- Closes the front of a scissor lift's chassis and holds the steering cylinder.
- Datum: the chassis centreline (y), the ground (z) and the plate's rear face.
- It meets the front edge of the top plate, 1,330 mm wide at z 474 to 480, and the open ends of two sills, 180 x 100 mm, at y 485 to 665 and z 480 to 580 on each side.
- Between the sills, the front edge of the 4 mm front cover is welded to the rear face, at y -445 to 445 and z 546 to 550.
- The cylinder's two feet, 36 mm wide and 72 mm high, bear on the rear face at y ±100, z 402. Each has two M14 threads, at z 380 and 424.
- Steering thrust is 9.4 kN to either side, along a line 75 mm behind the rear face.
- The steered tyres reach forward into the plate's plane, outboard of y 390. Their tops are at z 380.
- Knocks from walls and kerbs.
- 1,000 a year.

Three things set the outline: the sill ends at the top, the tyres below, and the cylinder in the middle.

I use 10 mm S355 plate, laser-cut flat and welded to the top plate and sills. It is 1,330 mm wide and reaches up to z 580, so it also caps the sills and takes the edge of the front cover between them. Over the wheels its lower edge is at z 415, 35 mm above the tyres. Only the middle drops to z 350, in front of the cylinder feet, which leaves 22 mm of plate under the lower holes. Sloping edges join the two levels.

The thrust acts 75 mm off the plate, a moment of 9.4 kN x 75 mm = 705 Nm. The feet are 200 mm apart, so one pulls and the other pushes with 3.5 kN. That force bends the plate about the top plate's weld, 72 mm higher. If 150 mm of width helps, the stress is about 100 MPa.

The four holes are 15.5 mm, which gives the M14 bolts room to meet the cylinder's threads after welding.

The part in OpenSCAD (millimetres):

```openscad
// Front plate. Its rear face lies at x = -1310, and the front is towards -x; y and z count from the centreline and the ground.

$fn = 96;

SIDES = [-1, 1]; // left, right
FRONT = -1310;
HALF = 665;
PLATE = 10;
SILL_H = 100;
SILL_Z = 530;
CARRIER_Z = 402;
RAM_BOLTS = [for (i = SIDES, j = SIDES) [100 * i, CARRIER_Z + 22 * j]];
CORNER_R = 10;

// One side of the outline, from the rounded top corner down
half = concat(
    [for (a = [90 : -360 / $fn : 0])
        [HALF - CORNER_R, SILL_Z + SILL_H / 2 - CORNER_R] + CORNER_R * [cos(a), sin(a)]],
    [[HALF, 440], [HALF - 30, 415], [260, 415], [200, 350]]
);

module profile() {
    difference() {
        polygon(concat(
            half,
            [for (i = [len(half) - 1 : -1 : 0]) [-half[i][0], half[i][1]]]
        ));
        for (p = RAM_BOLTS)
            translate(p) circle(d = 15.5);
    }
}

translate([FRONT - PLATE, 0, 0])
    rotate([90, 0, 90])
        linear_extrude(height = PLATE)
            profile();
```
